Please design the rear member of the base of a wheeled engine stand. Take the middle of the bar as datum, 115 mm above the floor.

- Two 50 mm square stubs are welded to its front face, centred 166 mm left and right. They run forwards, splayed 6° outwards, and are level with it top and bottom.
- A plate pad, 80 mm across the stand by 50 mm, is welded under its middle, 25 mm below datum. The pad has four tapped M6 holes, 54 mm apart across the stand and 24 mm fore and aft, for a swivel caster. The taps must be able to run out above the pad.
- On an uneven floor the caster pushes up with 2.6 kN.

The stand may be 700 mm wide and should be light. It works among oil and coolant. We need 3,000 a year.

The stubs and the pad call for a bar 50 mm high with flat faces, so I use 50 × 50 × 2.5 square tube in S355.

Taken as a beam on the two stubs, the bar sees 1.3 kN × 139 mm = 181 N m at the holes over the pad. About 5,500 mm³ of section is left there, which gives 33 MPa. The thin wall is ample and saves weight.

Four 7 mm holes go through the bottom wall only, on the pad's 54 × 24 mm pattern, so that an M6 tap runs out into the tube. The bar is 560 mm long, inside the 700 mm limit, with open ends.

It is sawn square from stock and drilled in a jig, then welded and powder coated with the rest of the base.

CAD program (CadQuery, mm):

```python
"""Crossbar. The tap of the caster pad runs out into the four holes."""

import cadquery as cq

TUBE = 50
CROSSBAR_TUBE = (TUBE, TUBE, 2.5, 5)
CROSSBAR_L = 560
CASTER_HOLES = (24, 54)
M6_HOLE = 7


def box_section(w, h, wall, r, length):
    outer = cq.Workplane("XY").box(length, w, h).edges("|X").fillet(r)
    inner = (
        cq.Workplane("XY")
        .box(length, w - 2 * wall, h - 2 * wall)
        .edges("|X")
        .fillet(r - wall)
    )
    return outer.cut(inner)


holes = (
    cq.Workplane("XY")
    .rarray(*CASTER_HOLES[::-1], 2, 2)
    .circle(M6_HOLE / 2)
    .extrude(-TUBE)
)

result = box_section(*CROSSBAR_TUBE, CROSSBAR_L).cut(holes)
```
